A toothed belt moves the print plate of a small food printer. At the front of the base it turns round an idler, and this part holds that idler and lets the fitter tension the belt.

Datum: the idler's middle, with x along its axis, y to the rear and z up.

- Idler hub: 10 mm long, bore 3.1, held by an M3 screw, with a 0.5 mm washer on the hub's end.
- Base floor: top at z = −22.5, front edge at y = −17, M4 threads at x = 19, y = ±7.
- Tensioning needs 6 mm of idler movement along y.
- The belt's two runs together pull the idler rearward with up to 50 N.
- The belt's clamp comes as near as y = 16, between x = −4 and 19, above z = −2. The plate's carriage passes over at z = 15.5.
- Dry, inside the base; 400 a year.

A plain angle does this: a wall for the idler's screw and a foot on the floor. It is 2 mm steel DC01, laser-cut, folded once and zinc plated.

The wall's face stands at x = 5.5, which is half the hub plus the washer. A slot 3.4 mm wide with 6 mm between its end centres lets the M3 screw slide along y. Each millimetre takes up 2 mm of belt.

The wall is 28 mm wide along y, so the belt pulls in its strong direction. At the bend, 50 N × 20.5 mm over a section of 2 × 28 mm gives about 4 MPa; the idler's overhang of 6.5 mm adds about 9 MPa of shear in torsion. The wall ends at y = 14, 2 mm short of the belt's clamp, and at z = 8, well under the carriage.

The foot reaches to x = 28 and has two 4.5 mm holes for the M4 screws, far enough from the wall for a key.

CAD program (build123d, mm):

```python
"""Y idler bracket."""

from build123d import *

RIGHT = (1, 0, 0)
BACK = (0, 1, 0)
UP = (0, 0, 1)
STANDING = (Align.CENTER, Align.CENTER, Align.MIN)
CLEAR = {2.5: 2.7, 3: 3.4, 4: 4.5}
WASHER_T = 0.5
SHEET = 2
IDLER_W, TENSION = 10, 6
FLOOR_Z = 8  # underside of the chassis
FLOOR_TOP = FLOOR_Z + SHEET
Y_BELT_Z = 32.5
Y_IDLER_FOOT = [(19, -7), (19, 7)]


def at(point, way=UP, across=None):
    """A place whose z axis points along way, and whose x axis points across."""
    across = across or (BACK if way[0] else RIGHT)
    return Location(Plane(point, x_dir=across, z_dir=way))


def drill(points, way, d, depth, sink=None, counterbore=None):
    """Holes that start at the points and go in along way."""
    with Locations(*[at(p, way) for p in points]):
        Cylinder(d / 2, depth, align=STANDING, mode=Mode.SUBTRACT)
        if sink:
            Cone(sink / 2, d / 2, (sink - d) / 2, align=STANDING, mode=Mode.SUBTRACT)
        if counterbore:
            Cylinder(counterbore[0] / 2, counterbore[1], align=STANDING, mode=Mode.SUBTRACT)


def folded(axis, span, points, t=SHEET, radii=None):
    """Sheet bent about an axis, over a span along it. One face runs through the points, and the metal lies to its left."""
    corners = [Vector(p) for p in points]
    ways = [(b - a).normalized() for a, b in zip(corners, corners[1:])]
    lefts = [Vector(-w.Y, w.X) for w in ways]
    mitres = [lefts[0], *[(a + b) / (1 + a.dot(b)) for a, b in zip(lefts, lefts[1:])], lefts[-1]]
    others = [c + m * t for c, m in zip(corners, mitres)]
    plane = {"x": Plane.YZ.offset(min(span)), "y": Plane.XZ.offset(-max(span)), "z": Plane.XY.offset(min(span))}[axis]
    with BuildPart() as sheet:
        with BuildSketch(plane) as section:
            Polygon(*corners, *others[::-1], align=None)
            for k, inner in enumerate(radii or [t] * (len(points) - 2), 1):
                inside, outside = (others, corners) if ways[k].dot(lefts[k - 1]) > 0 else (corners, others)
                fillet(section.vertices().sort_by_distance(outside[k])[0], inner + t)
                fillet(section.vertices().sort_by_distance(inside[k])[0], inner)
        extrude(amount=abs(span[1] - span[0]), dir=plane.z_dir)
    return sheet.part


floor, face = FLOOR_TOP - Y_BELT_Z, IDLER_W / 2 + WASHER_T
with BuildPart() as bracket:
    add(folded("y", (-14, 14), [(face, 8), (face, floor), (28, floor)]))
    with BuildSketch(Plane.YZ.offset(face)):
        SlotCenterToCenter(TENSION, CLEAR[3])
    extrude(amount=SHEET, mode=Mode.SUBTRACT)
    drill([(x, y, floor) for x, y in Y_IDLER_FOOT], UP, CLEAR[4], SHEET)

result = bracket.part
```
